- Job: top cover of a welding turntable's cabinet. It also ties the drive's seat to the frame.
- Datum: the table axis, and the top of the frame.
- Frame below: a 1,000 x 1,000 mm square of 100 mm tubes, centred on the axis.
- Corner braces below: a 60 mm tube across each corner of the frame, its middle 380 mm from the axis; welded to this part and to the seat ring's flats.
- Seat ring below: 720 mm across, trimmed by four flats 350 mm from the axis; welded to this part.
- Drive plate: 680 mm across. It rests in the ring and rises 8 mm above the frame's top; the two upper faces must be flush.
- The ring's 680 mm recess is milled from above after welding.
- A 750 mm table turns overhead.
- Load: up to 2,450 N m about the axis, from ring to frame.
- Welding spatter, dry hall.
- 10 a year.

The flush joint with the drive plate sets the thickness at 8 mm. That is ample for the torque: at the opening's edge the shear is 2,450,000 / (2 x pi x 341.5² x 8) = 0.4 MPa.

Mild steel S235 welds to the frame without special care. A laser cuts the outline and the opening in one setting, and no face needs machining.

The opening is 683 mm, so a 1.5 mm seam surrounds the drive plate and the cutter that finishes the recess does not touch the deck. The seam lies under the 750 mm table, out of the direct fall of spatter. The ring still overlaps the deck by at least 8.5 mm, at its flats. Its weld to the deck runs underneath, along the ring's four round edges; at the flats the braces stand in the way, and the ring is welded to them instead.

The outline is 996 mm square with 6 mm corners, so it stops 2 mm inside the frame's faces. The opening is the deck's only hole. Nothing is screwed to the deck or led through it, and the table shades it only to 375 mm from the axis. Farther out, a 16 mm hole that reached past the edge of a brace or tube by only 3 to 5 mm would let spatter fall into the cabinet.

The model, in FreeCAD:

```python
"""Deck."""

import FreeCAD as App
import Part
from FreeCAD import Vector

TUBE_WALL = 3
TUBE_R = 2 * TUBE_WALL
DECK, DECK_T = 996, 8
SEAT_D = 680
SEAT_SEAM = 1.5

deck = Part.makeBox(DECK, DECK, DECK_T, Vector(-DECK / 2, -DECK / 2, 0))
corners = [e for e in deck.Edges if abs(e.Length - DECK_T) < 1e-6]
deck = deck.makeFillet(TUBE_R, corners)
deck = deck.cut(Part.makeCylinder(SEAT_D / 2 + SEAT_SEAM, DECK_T + 2, Vector(0, 0, -1)))

result = deck
Part.show(result)
```
